A pool robot is lifted out of the water by this handle, often still full. Datum: pool floor z = 0, robot's centre, tail toward +y.

- Stands in two mirrored pockets in the cover: floor z = 126, corners in plan (81.4, 41.7), (146.2, 82.5), (133.5, 103), (78.5, 69), radius 6 mm, the whole 0.4 mm larger all round.
- Each pocket floor is 3.5 mm thick, with 4.3 mm holes at (90.5, 60) and (128.5, 84), reached from below.
- 140 N upward at the middle of the grip, near y = 172.
- At least 60 mm for a hand over the body, whose top is at z = 132 at y = 161 and falls toward the tail.
- A water jet 44 mm wide leaves rearward at y = 97, z = 125 to 146; keep out of it.
- Nothing above z = 230.
- Sun, chlorinated water, knocks. 30,000 a year.

An arch from pocket to pocket clears the jet and puts the grip over the tail, with about 66 mm beneath it. I mould it in PC-ABS, because it will be dropped and knocked. The grade must be UV-stabilised, as plain PC-ABS turns brittle in the sun.

The bar is a channel open below, 12 mm deep and 21.5 mm wide at the middle, with 4.2 mm walls and a 3 mm rib along it. That avoids one thick lump of plastic, and the upper edges are rounded for the hand. With fixed ends 220 mm apart, 140 N bends its middle to about 13 MPa. The feet lie forward of the grip, so the legs widen to some 70 mm. Where one enters its foot, 70 N × 128 mm, less 2 N m that the bar takes back, is 7 N m; on about 300 mm³ that is 23 MPa. PC-ABS yields near 55 MPa, so the leg bears a jerk of 2.3 times the load. That is why the channel is so deep: at 7.5 mm the leg has only about 160 mm³ and carries 44 MPa, and a jerk of 1.3 times the load bends it for good. A pull test must confirm it.

Each foot is a thin-walled box with two bosses for 3.9 mm thread-forming screws from below. Six short cross ribs stiffen the channel.

The model, in FreeCAD:

```python
"""Handle."""

import math

import FreeCAD as App
import Part
from FreeCAD import Vector

HANDLE = [((0, 161.5, 210.2), (0, 183, 209.7)), ((19, 161.3, 210.1), (23, 183, 209.6)), ((35, 158.5, 209.2), (44, 182.3, 208.5)), ((46, 152.5, 204), (61, 174.5, 203.5)),
          ((55, 141.5, 195), (80, 159.5, 192.5)), ((63, 123.5, 183.8), (99, 141.5, 179)), ((70.5, 101.5, 171.5), (114.5, 125.5, 166)),
          ((77, 79, 160), (128, 109, 154)), ((80.5, 58, 150), (139, 93, 145)), ((83, 36, 141), (149, 77, 137))]
HANDLE_DEEP, HANDLE_R = 12, 2  # the depth keeps a jerk from bending the legs
HANDLE_WALL, HANDLE_RIB = 4.2, 3
FOOT = [(81.4, 41.7), (146.2, 82.5), (133.5, 103), (78.5, 69)]  # plan of a foot
FOOT_R = 6
FOOT_Z = 126
HANDLE_SCREWS = [(s * x, y) for x, y in ((90.5, 60), (128.5, 84)) for s in (-1, 1)]
TAPPING = {2.9: (5.5, 2.4, 2.3, 3.2, 6.5), 3.5: (6.6, 2.9, 2.8, 3.9, 7.5), 3.9: (7.4, 3.2, 3.1, 4.3, 8.5)}


def slope(degrees):
    return math.tan(math.radians(degrees))


def post(x, y, z0, z1, d, draft=0.6):
    """A round boss or core pin that is d across at z0 and widens toward z1 by its draft."""
    height = abs(z1 - z0)
    return Part.makeCone(d / 2, d / 2 + height * slope(draft), height, Vector(x, y, z0), Vector(0, 0, z1 - z0))


def cored(x, y, mouth, end, d):
    """A cored hole that is d across half way down."""
    return post(x, y, end, mouth, d - abs(mouth - end) * slope(0.55), 0.55)


def outline(points, radii):
    """The closed wire through the points, with an arc at each corner that has a radius."""
    corners = []
    for before, point, after, radius in zip(points[-1:] + points, points, points[1:] + points[:1], radii):
        if not radius:
            corners.append((point, [], point))
            continue
        a, b = (before - point).normalize(), (after - point).normalize()
        half = a.getAngle(b) / 2
        start, end = point + a * (radius / math.tan(half)), point + b * (radius / math.tan(half))
        middle = point + (a + b).normalize() * (radius / math.sin(half) - radius)
        corners.append((start, [Part.Arc(start, middle, end).toShape()], end))
    edges = []
    for (_, arc, end), (start, _, _) in zip(corners, corners[1:] + corners[:1]):
        edges += arc + [Part.makeLine(end, start)]
    return Part.Wire(edges)


def rounded(points, radii, grow, z):
    """An outline at height z that runs anticlockwise, grown all round, with round corners."""
    points, moved = [Vector(p[0], p[1], z) for p in points], []
    for before, point, after in zip(points[-1:] + points, points, points[1:] + points[:1]):
        a, b = (Vector(w.y, -w.x, 0).normalize() for w in (point - before, after - point))
        moved.append(point + (a + b) * (grow / (1 + a.dot(b))))
    return outline(moved, [radius + grow if radius else 0 for radius in radii])


def drafted(points, radius, grow, z0, z1, draft):
    """Such an outline from z0 to z1, widening on the way by its draft."""
    more = abs(z1 - z0) * slope(draft)
    radii = [max(radius, 0.5 - grow - min(more, 0))] * len(points)
    return Part.makeLoft([rounded(points, radii, grow, z0), rounded(points, radii, grow + more, z1)], True, True)


def both_sides(shape):
    return [shape, shape.mirror(Vector(0, 0, 0), Vector(1, 0, 0))]


def handle_arch():
    """The handle's arch: a channel that is open below, with a rib along its middle."""
    rows = [(Vector(*f), Vector(*r)) for f, r in HANDLE]
    rows = [(Vector(-f.x, f.y, f.z), Vector(-r.x, r.y, r.z)) for f, r in rows[:0:-1]] + rows
    sections, lean = [], slope(2) * HANDLE_DEEP
    for k, (front, rear) in enumerate(rows):
        run = Vector(rear.x - front.x, rear.y - front.y, 0)
        ahead, behind = rows[min(k + 1, len(rows) - 1)], rows[max(k - 1, 0)]
        sink = HANDLE_WALL / abs((ahead[0] + ahead[1] - behind[0] - behind[1]).cross(rear - front).normalize().z)
        rise, width = (rear.z - front.z) / run.Length, run.Length
        corners = [(width + lean, HANDLE_DEEP), (width, 0), (0, 0), (-lean, HANDLE_DEEP)]
        for a, b in ((HANDLE_WALL, (width - HANDLE_RIB) / 2), ((width + HANDLE_RIB) / 2, width - HANDLE_WALL)):
            corners += [(a - lean, HANDLE_DEEP), (a, sink), (b, sink), (b + lean, HANDLE_DEEP)]
        points = [front + run * (u / width) + Vector(0, 0, rise * u - down) for u, down in corners]
        sections.append(outline(points, [0 if down else HANDLE_R for _, down in corners]))
    return Part.makeLoft(sections, True, False, False, 8)


def below_leg(offset):
    """All that lies below the face of the handle's +x leg, over its foot, with that face moved up by the offset."""
    a, b, c = Vector(*HANDLE[-2][0]), Vector(*HANDLE[-2][1]), (Vector(*HANDLE[-3][0]) + Vector(*HANDLE[-3][1])) * 0.5
    normal = (b - a).cross(c - a).normalize()
    return Part.makeCylinder(200, 200, a + normal * offset, normal * -1)


def handle_plan():
    """All that lies behind the feet's outer ends."""
    right = [(50, 100), (FOOT[3][0] - 3, FOOT[3][1] + 2), *FOOT[:2], (FOOT[2][0] + 3, FOOT[2][1]), (135, 200)]
    points = right + [(-x, y) for x, y in right[::-1]]
    radii = [FOOT_R + 1 if (abs(x), y) in FOOT[:2] else 0 for x, y in points]
    return Part.makeLoft([rounded(points, radii, 0, FOOT_Z), rounded(points, radii, -90 * slope(1), FOOT_Z + 90)], True, True)


_, _, pilot, _, boss = TAPPING[3.9]

# the lip closes the end of the leg
a, b, c, d = (Vector(*corner) for corner in FOOT)
lip = drafted([a + (a - d) * 0.2, b + (b - c) * 0.2, b + (c - b) * 0.3, a + (d - a) * 0.3], 2, -2.5, FOOT_Z + 0.5, 165, 0.6)
lip = lip.cut(below_leg(1.7 - HANDLE_DEEP))

# the foot stands in the shell's pocket
foot = drafted(FOOT, FOOT_R, -2.2, FOOT_Z, 165, 0.6).fuse(lip).removeSplitter()
foot = foot.cut(drafted(FOOT, FOOT_R, -4.4, FOOT_Z - 1, 166, -0.6))
foot = foot.multiFuse([post(x, y, FOOT_Z, 165, boss) for x, y in HANDLE_SCREWS if x > 0])
foot = foot.common(below_leg(-1.3))

ribs = []
for front, rear in HANDLE[2:7:2]:
    front, rear = Vector(*front), Vector(*rear)
    way = (rear - front).normalize()
    across = way.cross(Vector(0, 0, 1)).normalize()
    corners = [p - Vector(0, 0, down) - across for p, down in ((front + way * 1.5, 2), (rear - way * 1.5, 2), (rear - way * 1.5, HANDLE_DEEP - 0.7), (front + way * 1.5, HANDLE_DEEP - 0.7))]
    ribs += both_sides(Part.Face(Part.makePolygon(corners + corners[:1])).extrude(across * 2))

handle = handle_arch().multiFuse(ribs + both_sides(foot)).removeSplitter()
handle = handle.common(handle_plan())
handle = handle.cut([cored(x, y, FOOT_Z, FOOT_Z + 10.6, pilot) for x, y in HANDLE_SCREWS])

result = handle
Part.show(result)
```
